- Gives grip to the rollers under a toy robot's feet. A locked foot pushes the toy along; the other foot rolls.
- Eight per toy, 800,000 a year.
- Sits on a plastic drum, 9.1 mm across beside the roller's ratchet and 9.0 at the free end, 5 mm long. The last 0.4 mm of the drum is a lead-in.
- Roller axis 6.5 mm above the floor; the foot's opening is 13.6 mm long at the axis.
- Four tyres of one foot carry about 2.7 N and must pass on about 1.4 N without slipping.
- Smooth, hard, dry indoor floors. It must not come off in use.

To push with 1.4 N under 2.7 N of weight, the tread needs a friction coefficient of at least 0.52. Natural rubber should give that on a clean hard floor; the drum's bare plastic would not.

The tyre is a plain ring, moulded 13 mm across. Its bore is moulded at 8.8 mm, narrowing to 8.7, so it stretches by 0.3 mm, about 3%, over the drum and follows its taper. The stretch holds it without glue. It also makes the tread grow: rubber keeps its volume, so the tyre ends up about √(13² + 9.1² − 8.8²) = 13.2 mm across. The axis then stands 6.6 mm above the floor, 0.1 mm more than the brief gives. That does no harm, as all eight tyres lift the toy alike and still clear the 13.6 mm opening.

I make it 4.6 mm wide, so that it ends where the drum's lead-in begins. Both tread edges are rounded to 0.9 mm. The shape is open enough for a compression mould parted round the middle of the tread.

CAD program (OpenSCAD, mm):

```openscad
// Tyre.

$fn = 96;

CORE_DRAFT = 0.6;  // degrees, the taper of the bore on each side
TYRE_D = 13;
TYRE_WIDE = 5;
DRUM_D = 8.8;
EDGE_R = 0.9;

function lean(height, degrees) = height * tan(degrees);

function arc(centre, r, from, to, steps = 24) = [
    for (i = [0 : steps])
        let (a = from + (to - from) * i / steps)
            centre + r * [cos(a), sin(a)]
];

module tyre() {
    height = TYRE_WIDE - 0.4;
    rotate_extrude()
        polygon(concat(
            [[DRUM_D / 2, 0]],
            arc([TYRE_D / 2 - EDGE_R, EDGE_R], EDGE_R, -90, 0),
            arc([TYRE_D / 2 - EDGE_R, height - EDGE_R], EDGE_R, 0, 90),
            [[DRUM_D / 2 - lean(TYRE_WIDE, CORE_DRAFT), height]]
        ));
}

tyre();
```
